The free wheel at the rear of a robot's rubber track keeps the belt in line and takes its tension. The track's cord is 1,206.5 mm round and lies 3 mm outward of the belt's inner face. At the drive wheel it runs at a radius of 91, and the axles are 309.5 apart. Guide horns stand in two rows with 17 mm between them. From the axle's shoulder, the track's middle is 29 outward. Two sealed 6004 bearings (20 by 42 by 12) start at that shoulder, with a 20 mm spacer between their inner rings. The load is 1 kN at the track's middle. Packed snow and grit; four wheels a year.

The cord's length fixes the diameter. Taking off two straight runs of 309.5 leaves 587.5 mm for the two half turns. That makes the radii add up to 187, so the cord runs at 96 here and the wheel's radius is 93.

A plain disc 15 thick runs between the horns with 1 mm on either side, and its rim is chamfered 2.5 so that the horns slide on rather than climb. I turn it from black acetal, which doesn't rust and lets snow drop off.

The hub is 55 across and 44 long, with 6.5 mm of wall round the bearings. The load sits nearer the outer bearing, which takes about 720 N. Acetal gives more than metal, so the seats are bored 0.1 under size. Between them a land 19.8 long, against the 20 mm spacer, traps the wheel between the outer rings with 0.2 of float, even if the grip relaxes.

The model, in CadQuery:

```python
"""Idler wheel."""

import cadquery as cq

TRACK_Y = 210
IDLER_R = 93
DISC_T = 15
BEARING_D = 42
BEARING_W = 12
LAND_D = 36
LEAD_IN = 0.5
IDLER_TIGHT = 0.1
END_FLOAT = 0.2
IDLER_HUB_D, IDLER_HUB_Y, IDLER_HUB_L = 55, 181, 44


def half_section(points):
    """The half section of a turned piece, from (diameter, z) points."""
    return cq.Workplane("XZ").polyline([(d / 2, z) for d, z in points]).close()


IDLER_DISC_AT = TRACK_Y - DISC_T / 2 - IDLER_HUB_Y


def bearing_bore(length, far_depth, tight):
    """The bore of a hub with a 6004 in each end. The inner rings are clamped, so the land between the outer ones traps the hub whatever their grip"""
    d, far = BEARING_D - tight, length - far_depth - END_FLOAT
    return [(d, LEAD_IN), (d, BEARING_W), (LAND_D, BEARING_W), (LAND_D, far), (d, far), (d, length - LEAD_IN)]


low, high, d = IDLER_DISC_AT, IDLER_DISC_AT + DISC_T, 2 * IDLER_R
wheel = half_section([
    (BEARING_D + 1, 0), (IDLER_HUB_D - 3, 0), (IDLER_HUB_D, 1.5), (IDLER_HUB_D, low), (d - 5, low), (d, low + 2.5), (d, high - 2.5), (d - 5, high),
    (IDLER_HUB_D, high), (IDLER_HUB_D, IDLER_HUB_L - 1.5), (IDLER_HUB_D - 3, IDLER_HUB_L), (BEARING_D + 1, IDLER_HUB_L),
    *bearing_bore(IDLER_HUB_L, BEARING_W, IDLER_TIGHT)[::-1],
]).revolve(360, (0, 0), (0, 1))

result = wheel
```
